- Job: hold a stepper motor beside a worm, so that a belt can drive the worm. The plate also sets the belt's tension.
- Datum: the worm's axis, with y and z square to it.
- Motor: NEMA 17, 42.3 square, four M3 on 31, pilot Ø22. Its axis is at y 9, z 35.3.
- Support: the flat cheek of the worm's carrier, which reaches up to z 11. Two M3 screws come through its 4.2 mm holes at y 17.6, z −0.5 and 7. Under the plate the carrier's floor lies at z −5.5, and the tip of a screw stands out of it up to z −5.
- The worm's Ø8 neck turns beside the plate and must stay clear.
- Load: a belt pull of 60 N, acting 11.5 mm beyond the cheek's face, and a 280 g motor.
- Dry, inside a sealed housing.
- 400 a year.

Everything here lies in one plane, so a flat plate does the job: 5052 sheet, laser cut, with the two foot holes tapped afterwards.

The thickness is 4 mm, which gives each M3 screw eight turns of thread. The belt pulls 13.5 mm from the plate's middle, so the foot bends with 60 × 13.5 = 810 N·mm. Across a screw hole 7.5 mm of width remains, and the stress from this is about 40 MPa, low for this alloy.

The upper part matches the motor's 42.3 mm square, with a 22.3 mm hole for the pilot. Below it the plate narrows to a foot 10.5 mm wide. The foot's edge lies 11.1 mm from the worm's axis and so clears the neck by 7 mm.

The foot has threads and the carrier has the oversize holes. Plate and screws therefore slide together, 0.6 mm each way, to tension the belt before the screws are tightened.

CAD program (build123d, mm):

```python
"""Motor plate.

x here is the brief's y plus 30.4, for the origin lies on the axis of the worm's wheel; y here is the brief's z.
The motor bears on z = 0 and the carrier's cheek on z = 4.
"""

import math
from build123d import *

CLEAR = {3: 3.4, 4: 4.5, 5: 5.5, 6: 6.6, 8: 9}  # ISO 273 medium
MODULE = 0.8
TEETH = 60
WORM_PITCH_D = 12.8
WHEEL_PITCH_D = MODULE * TEETH
CENTRES = (WHEEL_PITCH_D + WORM_PITCH_D) / 2
MOTOR_SIDE = 42.3
MOTOR_PITCH = 31
MOTOR_PILOT = 22
PLATE_T = 4
PLATE_FOOT = (41.5, 52, -4)
PLATE_SCREWS = [(48, -0.5), (48, 7)]
BELT_CENTRES = 36.44
MOTOR_Y = CENTRES + 9
MOTOR_Z = math.sqrt(BELT_CENTRES**2 - (MOTOR_Y - CENTRES) ** 2)
MOTOR_SCREWS = [(MOTOR_Y + y * MOTOR_PITCH / 2, MOTOR_Z + z * MOTOR_PITCH / 2) for y in (-1, 1) for z in (-1, 1)]


def outline(points, radius=0):
    with BuildSketch() as shape:
        with BuildLine():
            Polyline(*points, close=True)
        make_face()
        if radius:
            fillet(shape.vertices(), radius)
    return shape.sketch


half, (y0, y1, z0) = MOTOR_SIDE / 2, PLATE_FOOT
low = MOTOR_Z - half
with BuildPart() as plate:
    with BuildSketch():
        add(outline([(y0, z0), (y1, z0), (y1, low - 6), (MOTOR_Y + half, low), (MOTOR_Y + half, MOTOR_Z + half), (MOTOR_Y - half, MOTOR_Z + half), (MOTOR_Y - half, low), (y0 - 6, low), (y0, low - 6)], 2))
        with Locations((MOTOR_Y, MOTOR_Z)):
            Circle((MOTOR_PILOT + 0.3) / 2, mode=Mode.SUBTRACT)
    extrude(amount=PLATE_T)
    with Locations(*MOTOR_SCREWS):
        Hole(CLEAR[3] / 2)
    with Locations(*PLATE_SCREWS):
        Hole(3 / 2)

result = plate.part
```
